Two ears on a cast stainless cap carry a hand lever between them, and this part is its pivot. Each ear is 12.5 mm thick with a reamed 8 mm hole; the gap between them is 13 mm, so the outer faces are 38 mm apart. The lever is 12 mm thick, also has an 8 mm hole, and swings through 100° by hand. At full line pressure it pushes on the middle of the pivot with 3.9 kN.

The pivot must not work loose or stand proud of the ears, and it must not bind the lever. It is fitted once, from one side, and is never serviced. Caustic wash and salt air reach it. Quantity: 10,000 a year.

A plain pin, driven in, needs no head, thread or circlip. It is 38 mm long and ends flush with both ears.

The shank is 7.95 mm, so the lever turns with 0.05 mm of clearance. Only the last 10 mm is knurled, to at least 8.04 mm over the crests, and bites in the 8 mm hole of one ear. That is shorter than the 12.5 mm ear, so the knurl never reaches the lever. The smooth end goes in first, and 0.6 mm chamfers lead it through.

Bending decides the diameter. With each ear's reaction taken 1.3 mm in from its face, 1,965 N × 4.8 mm / 49.3 mm³ gives 191 MPa. Annealed 316 yields at about 230 MPa, so the margin is small and a load test should confirm it.

The pin is turned from annealed 316 bar and knurled in the same set-up. 304 would resist the wash and is about as strong, but it can pit in salt air, most of all in the tight gaps inside the ears and lever, where nobody will see it. The molybdenum in 316 makes it resist that pitting much better.

The part in CadQuery (millimetres):

```python
"""Pivot pin, in annealed 316 stainless steel."""

import cadquery as cq

EAR_Y = 19
PIN_HOLE = 8
PIN_L, PIN_CHAMFER = 2 * EAR_Y, 0.6  # a flat ram drives it flush with the ears
PIN_D, KNURL_D, KNURL_L = PIN_HOLE - 0.05, PIN_HOLE + 0.04, 10  # running shank, and the least size over its knurl's crests

pin = (
    cq.Workplane("XY", origin=(0, 0, -PIN_L / 2))
    .circle(KNURL_D / 2)  # the knurl is drawn plain
    .extrude(KNURL_L)
    .faces(">Z")
    .workplane()
    .circle(PIN_D / 2)
    .extrude(PIN_L - KNURL_L)
    .faces("<Z or >Z")
    .edges()
    .chamfer(PIN_CHAMFER)
)

result = pin
```
